Fingers pull a plug-in power supply from its bay by a folding U of spring strip, 0.8 × 5.6 mm, and this part makes that strip fit to hold. From the pivot axis, the middle of the strip's cross bar lies 17.3 mm out, its legs are 37.6 mm apart, the corners have a middle radius of 3.6 mm, and the legs run straight from 8 mm outward. The pull is 100 N, away from the pivots and spread along the bar. Folded up, the handle must come to rest on a flat fan guard 3.8 mm behind the pivot axis; it may reach 5.4 mm in front of the axis, 20 mm above it and 20.6 mm to either side of its middle. It works indoors beside a mains inlet, so flammability class V-0 applies, and 60,000 are wanted a year.

The bare strip would see 100 × 37.6 / 8 = 470 N·mm in its cross bar, nearly 800 MPa, and it would cut into the fingers. I mould glass-filled nylon, PA6-GF30 V0, over it. The bar becomes 3.6 mm deep and 7.6 wide, and even if the nylon carried all the bending it would see only some 32 MPa.

The width puts the rear face 3.8 mm behind the pivot axis, so the grip itself is the stop on the guard. Round the legs the wall is 1 mm on every side. The extra depth of the bar lies on the inside, where the fingers press.

The grip wraps both corners and runs down the legs to 9.5 mm from the pivots, still on straight strip, so it cannot slide off and needs no fastener. Both halves taper by 0.6 degrees from the middle of the strip, where the mould parts, and the edges are rounded by 0.7 mm.

The model, in CadQuery:

```python
"""Handle grip."""

import cadquery as cq

T = 0.8
PIVOT_Y = -4.6
BAIL_T, BAIL_W, BAIL_R, BAIL_H = 0.8, 5.6, 3.2, 17.3
BAIL_X = 18.8
GRIP_T, GRIP_BAR, GRIP_D, GRIP_Z = 2.8, 3.6, 2 * (-PIVOT_Y - T), 9.5


def arch(y, t, bar, foot):
    """Outline of an arch along the middle of the bail, with legs t and a top bar thick."""
    outer, inner = BAIL_R + (BAIL_T + t) / 2, BAIL_R + (BAIL_T - t) / 2
    outer_x, inner_x = BAIL_X + t / 2, BAIL_X - t / 2
    top = BAIL_H + t / 2
    return (
        cq.Workplane("XZ", origin=(0, y, 0))
        .moveTo(outer_x, foot)
        .vLineTo(top - outer)
        .tangentArcPoint((-outer, outer))
        .hLineTo(outer - outer_x)
        .tangentArcPoint((-outer, -outer))
        .vLineTo(foot)
        .hLineTo(-inner_x)
        .vLineTo(top - bar - inner)
        .tangentArcPoint((inner, inner))
        .hLineTo(inner_x - inner)
        .tangentArcPoint((inner, -inner))
        .vLineTo(foot)
        .close()
    )


def make_bail():
    """About its pivots. Only the arch that sits in the grip."""
    return arch(BAIL_W / 2, BAIL_T, BAIL_T, GRIP_Z - 1).extrude(BAIL_W)


grip = (
    arch(0, GRIP_T, GRIP_BAR, GRIP_Z)
    .extrude(GRIP_D / 2, taper=0.6)
    .mirror("XZ", union=True)
    .faces("|Y")
    .edges()
    .fillet(0.7)
    .cut(make_bail())
)

result = grip
```
